Two small front keys of a server, for power and identify, pass a finger's push to switches on a circuit board behind the front wall. One design serves both; 8,000 are needed a year.

- The wall is 1.7 mm thick, with round holes of 6.8 mm, 8.4 mm apart.
- Behind each hole is a switch with a 2 mm round plunger. Its end lies 3.0 mm behind the wall's back face and moves 0.2 mm.
- The key is put in from behind before the board is screwed on. Afterwards it must not fall out, rattle far or hold the switch down.
- A finger should feel it stand slightly above the wall.
- Flame-retardant, and easy to see on a black front.

Nothing needs to keep the key from turning, so every section is round, and it can go in at any angle.

The cap is 6.4 mm across, with 0.2 mm of play all round in the hole, and stands 0.6 mm above the wall. After the switch's 0.2 mm of travel it is still proud. Behind the wall a flange of 7.6 mm keeps it in: even with the key pushed to one side, it overlaps the hole's edge by 0.2 mm. Neighbouring flanges stay at least 0.4 mm apart.

The flange sits 0.3 mm behind the wall when the stem touches the plunger. That gap ensures that the wall never presses the key onto the switch. The stem is 2.4 mm across, a little more than the plunger, and ends 3.0 mm behind the wall.

White flame-retardant PC-ABS shows up on black. A plain two-plate mould makes it, gated at the flange, where the mark is hidden.

The model, in CadQuery:

```python
"""Key."""

import cadquery as cq

KEY_PLAY = 0.3
KEY_D = 6.4

key = (
    cq.Workplane("XY", origin=(0, 0, -3))
    .circle(1.2)
    .extrude(3 - 1.3)
    .union(
        cq.Workplane("XY", origin=(0, 0, -1.3))
        .circle(KEY_D / 2 + 0.6)
        .extrude(1.3 - KEY_PLAY)
    )
    .union(
        cq.Workplane("XY", origin=(0, 0, -KEY_PLAY))
        .circle(KEY_D / 2)
        .extrude(2.3 + KEY_PLAY)
    )
)

result = key
```
